The plastic top cover of a driverless forklift is held along each side by two M4 countersunk screws, driven from outside. Behind the cover there is nothing to screw into. Give me something, reaching forward from the bulkhead.

From the bulkhead's front face, the screws are 35 and 255 forward, both 1,005 above the ground. At that height the cover's inner face is 399.9 from the truck's centreline and leans inward by 2.5° toward the top. The cover is 3.2 thick and the screws are 10 long. The bulkhead's own edge is at 396.4.

The cover is light and presses on the truck elsewhere when someone leans on it, so count on 20 N at a screw, in any direction. Two per truck, 300 a year.

One strap takes both screws, so they share one plane and stay 220 apart. It is laser cut from S355 and set at the cover's lean, flat against its inner face.

- 5 thick: seven turns of M4 thread, and the screw's remaining 6.8 mm passes through.
- 36 wide: stiff against the cover's weight, with a good length of weld at the bulkhead.
- 270 long: the free end lies 15 beyond the last screw and is rounded to 10, to spare hands and the cover.

Sideways is its soft direction. 20 N × 255 mm on 150 mm³ gives 34 MPa and moves the outer screw 1.4 mm, which the cover tolerates.

The weak place is the root: only 1.5 mm of the strap's thickness meets the bulkhead. The fillet in the inner corner must carry it.

CAD program (FreeCAD, mm):

```python
"""Cover strap, flat as it is cut. x runs forward, from an origin 1085 ahead of the bulkhead's front face;
y = 0 is the line of the screws, and the face at z = 5 lies against the cover."""

import FreeCAD as App
import Part
from FreeCAD import Vector

BULKHEAD_Y = -1085
STRAP_T = 5
STRAP_HOLES_Y = (-1050, -830)

end = STRAP_HOLES_Y[1] + 15
strap = Part.makeBox(end - BULKHEAD_Y, 36, STRAP_T, Vector(BULKHEAD_Y, -18, 0))
corners = [e for e in strap.Edges if e.BoundBox.ZLength > STRAP_T / 2 and abs(e.CenterOfMass.x - end) < 1e-3]
strap = strap.makeFillet(10, corners)

holes = [Part.makeCylinder(4 / 2, STRAP_T + 2, Vector(y, 0, -1)) for y in STRAP_HOLES_Y]
result = strap.cut(holes)
Part.show(result)
```
